- Foot under each leg of two welded machine stands, by which the stand is held down.
- Datum: the leg's centre, x toward the inside of the stand.
- Leg: 50 x 50 x 6 angle, filling x ±25 and y ±25. Its heel points outward, so it lies at +y on some legs and at −y on others.
- Under the shoe: a 3 mm floor plate, and below that the 8 mm leg of a base angle with an M8 thread at x 46, y 0.
- The hold-down screw is driven from above, beside the leg. The maker stocks M8 cap screws only in 20 mm length.
- Load: about 600 N downward on each leg.
- Needed: 160 a year.

The leg is an open angle with no face to screw down, so it needs a plate that reaches out beside it.

I cut the shoe by laser from 8 mm S235, 90 x 50 mm, with its hole in the same pass. It is welded under the leg and powder-coated with the stand.

- **Square under the leg:** 50 x 50 mm of the plate covers the leg's whole outline. The shoe is symmetrical about its length, so it fits whichever way the heel points, and one piece serves all eight legs.
- **Tongue:** it runs 40 mm past the leg, inward, where nobody trips on it. The 9 mm hole is 21 mm from the leg's edge. A 13 mm screw head leaves 14.5 mm there for the key.
- **Thickness:** 8 mm of shoe and 3 mm of floor leave 9 mm of the 20 mm screw, enough to fill the 8 mm thread below. A 12 mm plate would leave only 5 mm.

CAD program (OpenSCAD, mm):

```openscad
// Leg shoe. The origin lies on the leg's centre line at the ground, 120 below the shoe's underside.

$fn = 96;

eps = 0.01;

clearance = 9;  // M8

floor_z = 120;
tube = 50;
leg_shoe_x0 = -tube / 2;
leg_shoe_x1 = 65;
leg_shoe_t = 8;
leg_screw_x = 46;

module leg_shoe() {
    difference() {
        translate([leg_shoe_x0, -tube / 2, floor_z])
            cube([leg_shoe_x1 - leg_shoe_x0, tube, leg_shoe_t]);
        translate([leg_screw_x, 0, floor_z - eps])
            cylinder(d = clearance, h = leg_shoe_t + 2 * eps);
    }
}

leg_shoe();
```
